- Joins eight winding pins to six leads inside the rear of a stepper motor. This task covers outline and holes.
- Heights count from the stator's end, angles from the lead exit.
- It rests on an insulator's rim, underside at 5.8 mm; pins of 0.8 mm end at 7.8 mm, at radius 25.9 mm, at 22.5 degrees and every 45 degrees on.
- Coil heads below reach 4.5 mm; the gaps between coils lie at the pins' angles.
- A bearing boss passes through the middle, 36.5 mm across at the board's height.
- The cover around it is an octagon, 25.3 mm from axis to flat.
- Leads: 1.4 mm over insulation, 22 AWG strands, three to each side, tightest bend 4.5 mm.
- A 20 N tug on the leads must not reach their joints.
- 2 A a lead, about 118 °C nearby; 200,000 a year.

A ring fits the room between the boss and the cover and reaches all eight pins. It is an octagon, 25.2 mm to the flat, with a 37.6 mm hole that clears the boss by about 0.55 mm. FR4 takes plated holes and the soldering heat. At 1 mm thick it leaves 1 mm of each pin standing out for solder.

The eight pin holes are 1 mm, 0.2 mm over the pins, so the board drops on without force.

The three leads of each side run round the ring side by side, at radii of 20.8, 22.2 and 23.6 mm. Their 0.9 mm holes are staggered at 73, 67.5 and 62 degrees from the exit, so each lead turns down in its own lane, and the solder tails stay near a gap between two coils.

At 30 degrees on each side, before the joints, two 0.8 mm holes lie either side of the lanes. A cord through them ties the leads down, so that a tug goes into the board.

The part in build123d (millimetres):

```python
"""Terminal board. z = 0 is its underside, 5.8 mm from the stator's end, and z points away from the stator; the lead exit is toward -x."""

import math
from build123d import *

POLES = 8
POLE_ANGLE = 360 / POLES
POST_AT = 25.9
BOARD_FLAT, BOARD_HOLE, BOARD_T, BOARD_R = 25.2, 37.6, 1, 1
PIN_HOLE, LEAD_HOLE, LACING_HOLE = 1, 0.9, 0.8
LEAD_D = 1.4  # 22 AWG, UL 3265, 125 C
LEAD_BEND_AT, LEAD_BEND_R = 26.9, 4.5  # where the leads turn onto the board, and the tightest of their bends
LANES = [math.hypot(LEAD_BEND_AT, 2.5 * LEAD_D + LEAD_BEND_R) - LEAD_BEND_R - k * LEAD_D for k in (2, 1, 0)]  # radii of a phase's leads and tracks: finish, centre tap, start
LEAD_PAD_ANGLES = (73, 67.5, 62)  # from the lead exit, near a gap between two coils
LACING_D, LACING_ANGLE = 0.5, 30  # ties a phase's three leads down to the board, between the lead exit and their joints
LACING_SPAN = 3 * LEAD_D + LACING_D


def polar(radius, angle):
    return radius * math.cos(math.radians(angle)), radius * math.sin(math.radians(angle))


def octagon(flat, radius, plane=Plane.XY):
    with BuildSketch(plane) as shape:
        RegularPolygon(flat, POLES, major_radius=False, rotation=POLE_ANGLE / 2)
        if radius:
            fillet(shape.vertices(), radius)
    return shape.sketch


POLE_ANGLES = [k * POLE_ANGLE for k in range(POLES)]
POSTS = [polar(POST_AT, a + POLE_ANGLE / 2) for a in POLE_ANGLES]
PHASE_SIDE = {"A": -1, "B": 1}


def on_board(phase, radius, angle):
    """A place on that phase's half of the terminal board, at an angle from the lead exit."""
    return polar(radius, 180 - PHASE_SIDE[phase] * angle)


LEAD_PADS = {p: [on_board(p, r, a) for r, a in zip(LANES, LEAD_PAD_ANGLES)] for p in PHASE_SIDE}
LACING_HOLES = [on_board(p, LANES[1] + k * LACING_SPAN / 2, LACING_ANGLE) for p in PHASE_SIDE for k in (-1, 1)]


def discs(places, diameter, height=0):
    with BuildSketch(Plane.XY.offset(height)) as shape:
        with Locations(places):
            Circle(diameter / 2)
    return shape.sketch


with BuildPart() as board:
    extrude(octagon(BOARD_FLAT, BOARD_R), amount=BOARD_T)
    with Locations((0, 0, BOARD_T)):
        Hole(BOARD_HOLE / 2)
    extrude(discs(POSTS, PIN_HOLE), amount=BOARD_T, mode=Mode.SUBTRACT)
    extrude(discs(LEAD_PADS["A"] + LEAD_PADS["B"], LEAD_HOLE), amount=BOARD_T, mode=Mode.SUBTRACT)
    extrude(discs(LACING_HOLES, LACING_HOLE), amount=BOARD_T, mode=Mode.SUBTRACT)

result = board.part
```
